Design the spring that shuts the lid of a trailer socket. Measure from the hinge axis, with the lid shut.

- The lid opens through 102.5°. Shut, its gasket needs about 1.8 N, acting 27.8 mm below the axis. A finger 50 mm below the axis must never need more than 10 N.
- The spring sits round a 6.6 mm arbor, between lugs 11.7 mm apart.
- On the fixed side, a 1.7 mm upright pit is centred 0.8 mm behind the axis and 5.2 mm left of the middle, as seen from the front. It is open at the top, 6.8 mm below the axis, and its floor is 8.6 mm below.
- On the lid, a flat pad lies 4.5 mm below the axis and reaches 6.5 mm forward.

It works in road spray for 5,000 openings. Yearly need: 200,000.

The gasket asks for 1.8 × 27.8 = 50 N·mm with the lid shut. A torsion spring in 1.0 mm stainless 301 wire, with about ten turns of 8 mm mean diameter, gives 0.64 N·mm per degree. An 80° preload gives 51 N·mm shut; wide open, at 182.5°, it gives 117 N·mm, or 2.3 N at the finger.

Stress is what calls for so many turns: 32 × 117 / (π × 1³) = 1,190 MPa wide open. Half the turns would double the rate, and so the stress, for the same twist.

Opening winds the coil tighter. Even then its bore is 7.0 mm, 0.2 mm a side over the arbor, and at a pitch of 1.02 mm it is 11.5 mm long, inside the 11.7 mm.

Foot, knee, coil and leg are formed in one run on a wire former. The 2.4 mm foot leans by 15° in its pit and bears on the front wall. The straight 6.4 mm leg lies along the pad.

The model shows the spring wound up, as it is with the lid wide open. It must be made in its free form: 9.75 turns of 8.4 mm mean diameter, with the leg turned back by 182.5° from where it is drawn. Formed as drawn, it would not push the lid shut.

The model, in CadQuery:

```python
"""Lid spring, wound up as it is with the lid wide open; its free form differs.

The origin is on the socket's axis, at its mouth; x runs forward and z up.
The hinge axis runs along y, through HINGE_X and HINGE_Z.
"""

from math import cos, radians, sin
import cadquery as cq

HINGE_X, HINGE_Z = -3.6, 27.8
OPEN = 102.5
WIRE_D, COIL_R, COIL_PITCH, COILS = 1, 4, 1.02, 10
FOOT_L, FOOT_LEAN, KNEE_R, SHIN_L, SHIN_RISE = 2.4, 15, 1.5, 0.6, 10
LEG_L = 6.4  # on the lid
HINGE = cq.Vector(HINGE_X, 0, HINGE_Z)
COIL_ANGLE = 360 * COILS + OPEN - SHIN_RISE
COIL_L = COIL_PITCH * COIL_ANGLE / 360


def heading(angle):
    """Direction square to the hinge, at this angle above straight forward."""
    return cq.Vector(cos(radians(angle)), 0, sin(radians(angle)))


COIL_START = HINGE + heading(SHIN_RISE - 90) * COIL_R - cq.Vector(0, COIL_L / 2, 0)
KNEE_END = COIL_START - heading(SHIN_RISE) * SHIN_L
KNEE_CENTRE = KNEE_END + heading(SHIN_RISE - 90) * KNEE_R
KNEE_START = KNEE_CENTRE - heading(FOOT_LEAN) * KNEE_R
FOOT_WAY = heading(90 + FOOT_LEAN)
FOOT_TIP = KNEE_START - FOOT_WAY * FOOT_L
COIL_END = HINGE + heading(OPEN - 90) * COIL_R + cq.Vector(0, COIL_L / 2, 0)
LEG_TIP = COIL_END + heading(OPEN) * LEG_L

coil = cq.Plane(
    origin=HINGE - cq.Vector(0, COIL_L / 2, 0),
    xDir=heading(SHIN_RISE - 90),
    normal=(0, 1, 0),
)
helix = cq.Wire.makeHelix(COIL_PITCH, COIL_L, COIL_R, lefthand=True).moved(coil.location)
path = cq.Wire.assembleEdges(
    [
        cq.Edge.makeLine(FOOT_TIP, KNEE_START),
        cq.Edge.makeTangentArc(KNEE_START, FOOT_WAY, KNEE_END),
        cq.Edge.makeLine(KNEE_END, COIL_START),
        *helix.Edges(),
        cq.Edge.makeLine(COIL_END, LEG_TIP),
    ]
)

result = (
    cq.Workplane(cq.Plane(origin=FOOT_TIP, xDir=(0, 1, 0), normal=FOOT_WAY))
    .circle(WIRE_D / 2)
    .sweep(path, isFrenet=True, transition="transformed")
)
```
